A toy quadcopter's cell comes out through its belly for every charge, by fingernail. Please design the door. Origin: middle of the craft, table at z 0, nose to -y.

The opening runs from y -30.05 to 34.05 across the whole body, which is 24 mm wide with 2.7 mm lower corner radii. The belly is at z 13.3, and the body's sides end at z 16.4. Beyond both ends lies a floor 1.2 mm thick, top face z 14.5. Behind the rear edge there is free height up to z 16.4, for |x| from 2.9 to 9. At the front edge the wall above the floor has a gap 10.6 mm wide and over 2 mm deep, and the floor has a nail notch 6 mm wide and 2 mm deep.

A 10.5 g cell, 20 mm wide, rests on the door at z 14.5 and foam presses it down. Between y -30 and -25 the bay is free up to z 22.7. The belly should stay flush. Volume is 200,000 a year.

One ABS moulding does it all, with no loose spring or pin. The door is a shallow trough with 1.2 mm walls that continues the belly, with 0.2 mm of gap at each end.

At the rear, two hooks 4 mm wide and 1.3 mm thick lie on the floor, 1.45 mm past its edge. The door swings about them. At the front, a U-shaped latch stands up into the free part of the bay. Folding the spring upward gives it length without using up the door's floor.

Its legs are 1 mm thick and 10 mm wide, about 7.9 mm long in bending. The barbs overlap the floor by 0.65 mm, so release takes 3 x 2,300 x 0.83 x 0.65 / (2 x 7.9³), about 4 N, before the foam's push adds friction. The 1.2 mm gap between the legs is also the stop, so a nail can't overbend them. A small lip between the two barbs meets the nail in its notch. The loop is open below, so a blade of the mould can form it.

CAD program (build123d, mm):

```python
"""Battery door."""

import functools
import math
from build123d import *

SIDE = 110
HEIGHT = 35
DRAFT = 1
FINE_DRAFT = 0.6
GAP = 0.15  # between moulded pieces
SPINE_W = 24
SEAM_Z = 29
ARM_Z = 22
TUB_WALL = 1.2
TUB_END = 53.6
FLOOR = 1.2
BELLY_Z = 13.3
BELLY_R = 2.7
BELLY_Y = 36
NOSE_Z = 20.4
NOSE_Y = 46
BAY_FRONT = -30
BAY_REAR = 34
DOOR_Z = 16.4
DOOR_PLAY = 0.2  # at the seam; the pad holds hooks and barb down on the floor
HOOK_X = 5
HOOK_W = 4
HOOK_T = 1.3
HOOK_REACH = 1.5
LATCH_T = 1  # it lets go at about 4 N with the bay empty, and 8 N with the cell on the door
LATCH_W = 10
LATCH_Z = 22.4
LATCH_GAP = 1.2  # its travel, to a stop
LATCH_ROOM = 0.9  # before it, for the door's swing
LATCH_BARB = 0.7
LATCH_RAMP = 3.5
LATCH_LIP = 0.5  # for the nail
NAIL_NOTCH = (6, 2)  # the latch lies flush with the belly: width, length
SPINE = SPINE_W / 2
FLOOR_Z = BELLY_Z + FLOOR
ON_FLOOR = (Align.CENTER, Align.CENTER, Align.MIN)
HANGING = (Align.CENTER, Align.CENTER, Align.MAX)


def lean(height, angle=DRAFT):
    return height * math.tan(math.radians(angle))


def tub_body(inset):
    """The tub's outside below the arms, or with an inset its inside."""
    half = SPINE - inset
    rise = min(inset, FLOOR)
    low = BELLY_Z + rise
    shift = rise * math.tan(math.atan2(NOSE_Z - BELLY_Z, NOSE_Y - BELLY_Y) / 2)
    end = TUB_END + 10 * inset
    with BuildPart() as body:
        with BuildSketch(Plane.XZ) as section:
            narrow = half - lean(ARM_Z - low, FINE_DRAFT)
            Polygon((-narrow, low), (narrow, low), (half, ARM_Z), (-half, ARM_Z), align=None)
            fillet(section.vertices().group_by(Axis.Y)[0], BELLY_R - rise)
        extrude(amount=end, both=True)
        with BuildSketch(Plane.YZ) as side:
            keel = [(BELLY_Y - shift, low - 1e-3), (NOSE_Y - shift, NOSE_Z + rise), (end, NOSE_Z + rise), (end, SEAM_Z)]
            Polygon(*keel, *[(-y, z) for y, z in reversed(keel)], align=None)
            fillet([v for v in side.vertices() if abs(v.X) < end - 1], 2)
        extrude(amount=SPINE_W, both=True, mode=Mode.INTERSECT)
    return body.part


def latch_lines():
    """y of the latch's outer face, of the gap's two sides and of its inner face, at the door's level."""
    front = BAY_FRONT + LATCH_ROOM
    return front, front + LATCH_T, front + LATCH_T + LATCH_GAP, front + 2 * LATCH_T + LATCH_GAP


def latch_gap():
    """Side view of the room between the latch's two legs."""
    _, front, rear, _ = latch_lines()
    middle, r = (front + rear) / 2, LATCH_GAP / 2 - lean(LATCH_Z - FLOOR_Z, FINE_DRAFT)
    spring = LATCH_Z - LATCH_T - r
    with BuildSketch() as gap:
        with BuildLine():
            top = ThreePointArc((middle - r, spring), (middle, spring + r), (middle + r, spring))
            Polyline(top @ 1, (rear, BELLY_Z), (rear, 0), (front, 0), (front, BELLY_Z), top @ 0)
        make_face()
    return gap.sketch


@functools.cache
def make_door():
    front, _, gap_rear, rear = latch_lines()
    edge, low = BAY_REAR - GAP, FLOOR_Z
    with BuildPart() as latch:
        with BuildSketch(Plane.YZ):
            middle, r = (front + rear) / 2, (rear - front) / 2 - lean(LATCH_Z - FLOOR_Z, FINE_DRAFT)
            with BuildLine():
                top = ThreePointArc((middle - r, LATCH_Z - r), (middle, LATCH_Z), (middle + r, LATCH_Z - r))
                Polyline(top @ 1, (rear, FLOOR_Z), (rear, BELLY_Z), (front, BELLY_Z), (front, low), top @ 0)
            make_face()
            add(latch_gap(), mode=Mode.SUBTRACT)
        extrude(amount=LATCH_W, both=True)
        # A barb on each side of the nail's notch, and the lip between them
        with BuildSketch(Plane.YZ.offset(NAIL_NOTCH[0] / 2)):
            Polygon((BAY_FRONT - LATCH_BARB, low), (front + LATCH_T / 2, low), (front + LATCH_T / 2, low + LATCH_RAMP), (front + GAP, low + LATCH_RAMP), (BAY_FRONT - LATCH_BARB + lean(0.5), low + 0.5), align=None)
        barb = extrude(amount=LATCH_W / 2)
        mirror(barb, Plane.YZ)
        with Locations((0, front, BELLY_Z)):
            Box(NAIL_NOTCH[0] - 1, 2 * LATCH_LIP, FLOOR, align=ON_FLOOR)
        with BuildSketch(Plane.XZ):
            top = LATCH_W / 2 - lean(HEIGHT - FLOOR_Z)
            Polygon((-LATCH_W / 2, 0), (LATCH_W / 2, 0), (LATCH_W / 2, FLOOR_Z), (top, HEIGHT), (-top, HEIGHT), (-LATCH_W / 2, FLOOR_Z), align=None)
        extrude(amount=SIDE, both=True, mode=Mode.INTERSECT)

    with BuildPart() as door:
        add(tub_body(0))
        add(tub_body(TUB_WALL), mode=Mode.SUBTRACT)
        with Locations((0, (BAY_FRONT + BAY_REAR) / 2, DOOR_Z - DOOR_PLAY)):
            Box(2 * SPINE_W, BAY_REAR - BAY_FRONT - 2 * GAP, DOOR_Z, align=HANGING, mode=Mode.INTERSECT)
        with Locations((0, BAY_FRONT, FLOOR_Z)):
            Box(LATCH_W + 2, 2 * (gap_rear - BAY_FRONT), 2 * FLOOR, align=HANGING, mode=Mode.SUBTRACT)
        add(latch.part)
        # Hooks that lie on the tub's floor
        with BuildSketch(Plane.YZ.offset(HOOK_X)):
            Polygon((edge - 1.5, FLOOR_Z - 0.1), (edge, FLOOR_Z - 0.1), (edge, low), (BAY_REAR + HOOK_REACH - 0.4, low), (BAY_REAR + HOOK_REACH, low + 0.4), (BAY_REAR + HOOK_REACH, low + HOOK_T), (edge - 0.3, low + HOOK_T), align=None)
        hook = extrude(amount=HOOK_W / 2, both=True)
        mirror(hook, Plane.YZ)
    return door.part


result = make_door()
```
